On a robot's forearm stands a small box with air valves. We need the floor of that box: it carries the valves and holds the hood.

Datum: the elbow axis on the forearm's roof, x forwards.
- Roof: 1.5 mm sheet, with screw holes at (106, ±27.5) reached from below. Under it, a plate has M3 threads at (159.5, ±27.5).
- Cables rise through a rubber grommet in the roof, which covers x 89.8 to 102.2, y ±21.5.
- Valve block: 48 x 40 mm, centred on (140, -4), with M3 screws at x 120 and 160.
- Hood: a welded sheet box, inside from x 89.5 to 181.5 and y ±38.5. Its size may be off by 1 mm. M3 screw holes 3.6 mm up: in the rear wall at y ±33, in the wall at -y at x 120 and 170.
- Load: about 0.4 kg, jolted sideways at up to 6 g.
- The hood comes off for service. 200 a year.

The load is only 0.4 x 60 = 24 N, so the threads set the thickness. The hood's M3 screws enter the edges, and 7 mm leaves about 2 mm of metal above and below each. Sheet can't offer that, so the part is milled from 6061-T6 plate.

A welded hood varies, so it must not be trapped between four edges. It bears on the two edges where it is screwed, at the rear and at -y, with 0.1 mm left for paint. The other two edges stand 1.2 mm clear of its walls, more than the 1 mm it may be off.

A notch in the rear edge, to x = 103 and y ±22, goes round the cable grommet. The roof's screws and the valve block's get threads right through. The two screws at x = 159.5 pass through plain 3.8 mm holes and tie floor and roof to the plate below.

The model, in FreeCAD:

```python
"""Valve box base."""

import FreeCAD as App
import Part
from FreeCAD import Vector


def grid(us, vs):
    return [(u, v) for u in us for v in vs]


def pair(half, about=0):
    return about - half, about + half


PITCH = {3: 0.5, 4: 0.7, 5: 0.8, 6: 1.0, 12: 1.75}
SHEET = 1.52
COVER_HOLE = 3.8
FRONT_X = 154
FRONT_T = 11
COVER_SCREW_X = FRONT_X + FRONT_T / 2
BOX_X = (88, 183)
BOX_W = 80
BOX_BASE_T = 7
HOOD_COAT, HOOD_PLAY = 0.1, 1.2  # the welded hood bears on the two edges that it is screwed to, and stands off the other two
BOX_SCREWS, BRIDGE_SCREWS = grid([106], pair(27.5)), grid([COVER_SCREW_X], pair(27.5))
BOX_REAR_SCREWS, BOX_SIDE_SCREWS, NOTCH_X, NOTCH_Y = grid(pair(33), [3.6]), grid((120, 170), [3.6]), BOX_X[0] + 15, 22
VALVE_AT = (140, -4)
VALVE_SCREWS = grid(pair(20, VALVE_AT[0]), VALVE_AT[1:])
WAYS = {"+x": (1, 0, 0), "-x": (-1, 0, 0), "+y": (0, 1, 0), "-y": (0, -1, 0), "+z": (0, 0, 1), "-z": (0, 0, -1)}


def on(side, level, points):
    """Places on the face that looks toward side, each with the direction into the part; points give the other two coordinates."""
    k = "xyz".index(side[1])
    return [(Vector(*p[:k], level, *p[k:]), -Vector(*WAYS[side])) for p in points]


def hole(shape, places, d, depth):
    for point, direction in places:
        shape = shape.cut(Part.makeCylinder(d / 2, depth, point, direction))
    return shape


def tapped(shape, places, m, depth):
    """A blind thread, with its core hole 2.5 pitches deeper."""
    shape = hole(shape, places, m, depth)
    return hole(shape, places, m - PITCH[m], depth + 2.5 * PITCH[m])


def prism(points, height):
    """A closed outline, extruded up from z = 0; a third number rounds that corner."""
    corners = [Vector(p[0], p[1], 0) for p in points]
    solid = Part.Face(Part.makePolygon(corners + corners[:1])).extrude(Vector(0, 0, height))
    for p in points:
        if len(p) > 2:
            middle = Vector(p[0], p[1], height / 2)
            solid = solid.makeFillet(p[2], [e for e in solid.Edges if e.CenterOfMass.distanceToPoint(middle) < 1e-4])
    return solid


rear, front, half, near = BOX_X[0] + SHEET + HOOD_COAT, BOX_X[1] - SHEET - HOOD_PLAY, BOX_W / 2 - SHEET - HOOD_COAT, BOX_W / 2 - SHEET - HOOD_PLAY
plate = prism([(rear, -half, 2), (front, -half, 2), (front, near, 2), (rear, near, 2), (rear, NOTCH_Y), (NOTCH_X, NOTCH_Y, 4), (NOTCH_X, -NOTCH_Y, 4), (rear, -NOTCH_Y)], BOX_BASE_T)
plate = hole(plate, on("-z", 0, BOX_SCREWS + VALVE_SCREWS), 3, BOX_BASE_T)
plate = hole(plate, on("-z", 0, BRIDGE_SCREWS), COVER_HOLE, BOX_BASE_T)
plate = tapped(plate, on("-x", rear, BOX_REAR_SCREWS), 3, 8)
plate = tapped(plate, on("-y", -half, BOX_SIDE_SCREWS), 3, 8)

result = plate
Part.show(result)
```
